Closing this lever plugs a disk drive into a running server. Datum: middle of the carrier frame's back face, y toward the server.

- Hinge: 2.5 mm pin at (46.7, -11.5). The frame's knuckles end at z = ±10.2.
- Bay lugs, top and bottom at the right: inner edge x = 52.3, from y = -15.6 to -11.0, open behind. Shutting must pull on their rear faces with 50 N in all; opening must push on their front faces.
- Swing 50 degrees; open, it must pass the lugs. Hand force 15 N at most.
- Two torsion springs round the pin push the lever open. Each has a leg on the lever's back, at x = 41.9 and z = -8 or 2.
- Catch: a barb with its tip at x = -28.15 and its holding face at y = -11.35.
- The frame's nose takes the shut lever's tip in a notch 15.6 mm high. It ends at x = -29.9 and flares from x = -26.4 to the full height at x = -23.4.
- Air ducts behind: four, 10.6 x 15.4 mm, from x = -22.6 at 13 pitch, to stay open.
- Spring fingers right of x = 50, within z = ±8.6, to be cleared.
- Front opening 26.8 mm high; 1,000,000 a year.

The claws decide the material. They reach to x = 55.7, 9 mm from the pin, and each takes 25 N at most 3.7 mm from its root. The root is about 1.64 x 2.8 mm, so the stress is 92.5 / 2.14 = 43 MPa. A full 15 N push could more than double that, too much for an unfilled plastic. Die-cast zinc carries it and fills thin walls.

The tip lies 76 mm from the pin, so 50 N needs 50 x 9 / 76 = 5.9 N of hand force. At 50 degrees the claws have swung in to x = 51.5, inside the lugs, and the heel has turned out to push on their fronts.

The vents match the ducts, through a panel 1.4 mm thick; two ribs behind it restore stiffness. A hook at the tip overlaps the barb by 1.35 mm, and its sloped end pushes the catch aside on shutting. A notch clears the spring fingers. Both ears are drilled and reamed in line.

The part in FreeCAD (millimetres):

```python
"""Lever."""

import math

import FreeCAD as App
import Part
from FreeCAD import Vector


def rect(x0, x1, y0, y1, r=0):
    return [(x0, y0, r), (x1, y0, r), (x1, y1, r), (x0, y1, r)]


def both_sides(half):
    """Corners from one side of the first axis, closed by their mirror image."""
    return half + [(x, -y, *r) for x, y, *r in reversed(half)]


DRAFT, CORE_DRAFT, FINE_DRAFT, BLEND = 1, 1.5, 0.6, 0.5
HALF = 12.2
FACE = -23.5
FACE_HALF = 7.4
BACK = -16.7
SPLIT = -13.8
TIP_X, KNEE_X, TOP_X, LEAD_IN = -29.5, -26, -23, 1.4  # the lever's left end
TIP_CORNER = [(TIP_X - 2, FACE_HALF), (KNEE_X, FACE_HALF), (TOP_X, HALF), (TIP_X - 2, HALF)]
HINGE = (46.7, -11.5)
PIN_D = 2.5
EAR_T = 1.8
EAR_R = 3.7
VENT_X, VENTS, VENT_PITCH, VENT_W, VENT_HALF, PANEL = -22.6, 4, 13, 10.6, 7.7, -20.2
WINDOWS = [[(x, -VENT_HALF, 1.5), (x + VENT_W, -VENT_HALF, 0.5), (x + VENT_W, VENT_HALF, 1.5), (x, VENT_HALF, 0.5 if k else 2.5)]
           for k in range(VENTS) for x in [VENT_X + k * VENT_PITCH]]
PANEL_BACK, DUCT_X, DUCT_HALF = -18.8, (-23.5, 27.9), 8.6  # the frame's ducts reach up to the lever's thin panel
RIB_X, RIB_Z = (-12, 36), (DUCT_HALF + 0.4, 10.3)  # two ribs stiffen the lever behind its vents
NOTCH = both_sides([(FACE, 5.7), (BACK, 9.6)])
NOTCH_SLOTS = [rect(-19.4, -17.6, z - 1, z + 1, 0.3) for z in (0, 3.4)]
NOTCH_X, NOTCH_DEPTH, CLAW_Y = 49.8, 1.6, -10.2
HOOK_X, HOOK_Y, HOOK_HALF, TIP_BACK = -28, -11, 3, -21.1


def level(z):
    return App.Placement(Vector(0, 0, z), App.Rotation())


def front(y):
    """Sketched in x and z; extrudes toward the aisle."""
    return App.Placement(Vector(0, y, 0), App.Rotation(Vector(1, 0, 0), 90))


def side(x):
    """Sketched in y and z; extrudes to the right."""
    return App.Placement(Vector(x, 0, 0), App.Rotation(Vector(1, 1, 1), 120))


def outline(corners, plane, height=0):
    """A wire through corners (x, y) or (x, y, radius), at a height above the plane."""
    points = [plane.multVec(Vector(c[0], c[1], height)) for c in corners]
    turns = []
    for i, corner in enumerate(corners):
        p, r = points[i], (*corner, 0)[2]
        if not r:
            turns.append((p, None, p))
            continue
        a = (points[i - 1] - p).normalize()
        b = (points[(i + 1) % len(points)] - p).normalize()
        half = a.getAngle(b) / 2
        reach = r / math.tan(half)
        middle = p + (a + b).normalize() * (r / math.sin(half) - r)
        turns.append((p + a * reach, middle, p + b * reach))

    edges = []
    for (start, middle, end), following in zip(turns, turns[1:] + turns[:1]):
        if middle is not None:
            edges.append(Part.Arc(start, middle, end).toShape())
        edges.append(Part.LineSegment(end, following[0]).toShape())
    return Part.Wire(edges)


def inset(corners, d):
    """Moves a counterclockwise outline inward by d; round corners keep their centres."""
    moved = []
    for i, corner in enumerate(corners):
        (x, y), r = corner[:2], (*corner, 0)[2]
        before, after = corners[i - 1], corners[(i + 1) % len(corners)]
        a = Vector(x - before[0], y - before[1], 0).normalize()
        b = Vector(after[0] - x, after[1] - y, 0).normalize()
        k = d / (1 + a.dot(b))
        moved.append((x - (a.y + b.y) * k, y + (a.x + b.x) * k, r - d if r else 0))
    return moved


def prism(corners, plane, amount, draft=0):
    """Extrudes along the plane's normal; with draft the shape narrows away from the plane."""
    if draft:
        end = inset(corners, abs(amount) * math.tan(math.radians(draft)))
        return Part.makeLoft([outline(corners, plane), outline(end, plane, amount)], True, True)
    return Part.Face(outline(corners, plane)).extrude(plane.Rotation.multVec(Vector(0, 0, amount)))


def fin(plan, z0, z1, root):
    """A flat shape that stands back from y = root, and thins toward its end for draft."""
    return prism(plan, level(z0), z1 - z0).common(prism(rect(-60, 60, z0, z1), front(root), -17, FINE_DRAFT))


def pair(shape):
    """The shape and its mirror image across the XY plane."""
    return [shape, shape.mirror(Vector(0, 0, 0), Vector(0, 0, 1))]


def face_profile(shoulder):
    """The lever's chamfered front, seen from the side."""
    return both_sides([(FACE, FACE_HALF, 1), (shoulder, HALF, 1), (0, HALF)])


def lever_casting():
    hx, hy = HINGE
    plan = [(TIP_X - 1, BACK), (TIP_X - 1, FACE), (KNEE_X, FACE, 2), (-21.5, PANEL, 3), (27.3, PANEL, 0.5), (29, FACE, 0.6),
            (47.3, FACE, 2), (51.5, -18.5, 0.6), (51.6, BACK)]
    ear = [(hx - EAR_R - 0.2, BACK), (hx - EAR_R, hy + EAR_R, 3.6), (55.2, hy + EAR_R, 0.5), (55.7, CLAW_Y, 0.3), (52, CLAW_Y - 0.4, 2.5),
           (50.2, -14.6, 3), (50.8, BACK)]

    # The flared body starts inside the narrow tip
    slope = (HALF - FACE_HALF) / (TOP_X - KNEE_X)
    body = both_sides([(53, HALF), (TOP_X, HALF), (KNEE_X - 1, FACE_HALF - slope)])
    lever = (
        prism(body, front(BACK), BACK - FACE, DRAFT)
        .fuse(prism(rect(TIP_X, 0, -FACE_HALF, FACE_HALF), front(BACK), BACK - FACE, DRAFT))
        .common(prism(face_profile(-17.7), side(-60), 120))
        .common(prism(plan, level(-HALF), 2 * HALF))
        .removeSplitter()
    )

    for window in WINDOWS:
        lever = lever.cut(prism(window, front(PANEL_BACK), PANEL_BACK - FACE, -CORE_DRAFT))
    (x0, x1), half = DUCT_X, RIB_Z[0]
    lever = lever.cut(prism(rect(x0 - 0.5, x1 + 0.4, -half, half, 1), front(BACK), BACK - PANEL_BACK, 3))
    lever = lever.cut(prism(rect(x0 - 2, 0, -5, 5), front(BACK), BACK - PANEL_BACK, 3))
    label = [(30.7, 4.7, 0.8), (30.7, -2.8, 0.5), (32.6, -4.7, 0.5), (45, -4.7, 0.8), (45, 4.7, 0.8)]
    lever = lever.cut(prism(label, front(FACE), -0.3))  # label recess
    lever = lever.cut(prism(NOTCH, side(NOTCH_X), 5))  # passes the side fingers
    for slot in NOTCH_SLOTS:
        lever = lever.cut(prism(slot, side(NOTCH_X), -NOTCH_DEPTH, 3))

    # Ribs, and a lead-in that lifts the drooping tip into the frame's nose
    rib = prism(rect(*RIB_X, *RIB_Z), front(BACK), BACK - SPLIT + 0.3, 3)
    lever = lever.fuse(pair(rib))
    lead_in = prism(inset(TIP_CORNER, -LEAD_IN * math.tan(math.radians(30))), front(BACK), LEAD_IN, 30)
    lever = lever.cut(pair(lead_in))

    # Hollows behind pad and tip; the springs' legs bear on the rib between them
    for x0, x1 in ((30.3, 40.6), (43.4, 47)):
        hollow = prism(rect(x0, x1, -7.2, 7.2, 1), front(BACK), 4.8, 3)
        floor = min(hollow.Faces, key=lambda f: f.CenterOfMass.y)
        lever = lever.cut(hollow.makeFillet(BLEND, floor.Edges))
    lever = lever.cut(prism(rect(TIP_X - 2, -24.3, -5.9, 5.9, 1), front(BACK), BACK - TIP_BACK, 3))

    # Hook for the catch, with its lead-in
    hook = [(HOOK_X, TIP_BACK), (HOOK_X, HOOK_Y), (TIP_X, HOOK_Y), (TIP_X, HOOK_Y + 0.5), (HOOK_X + 0.6, HOOK_Y + 2.6),
            (HOOK_X + 1.9, HOOK_Y + 2.6), (HOOK_X + 2.2, TIP_BACK)]
    lever = lever.fuse(fin(hook, -HOOK_HALF, HOOK_HALF, TIP_BACK))

    # Ears, each with the claw that goes behind the bay's edge
    ear = fin(ear, HALF - EAR_T, HALF, BACK)
    return lever.fuse(pair(ear))


lever = lever_casting()
sink_r = (PIN_D + 0.6) / 2
for s in (-1, 1):
    outside, inward = Vector(*HINGE, s * HALF), Vector(0, 0, -s)
    lever = lever.cut(Part.makeCylinder(PIN_D / 2, HALF, outside, inward))
    lever = lever.cut(Part.makeCone(sink_r, 0, sink_r, outside, inward))

result = lever.removeSplitter()
Part.show(result)
```
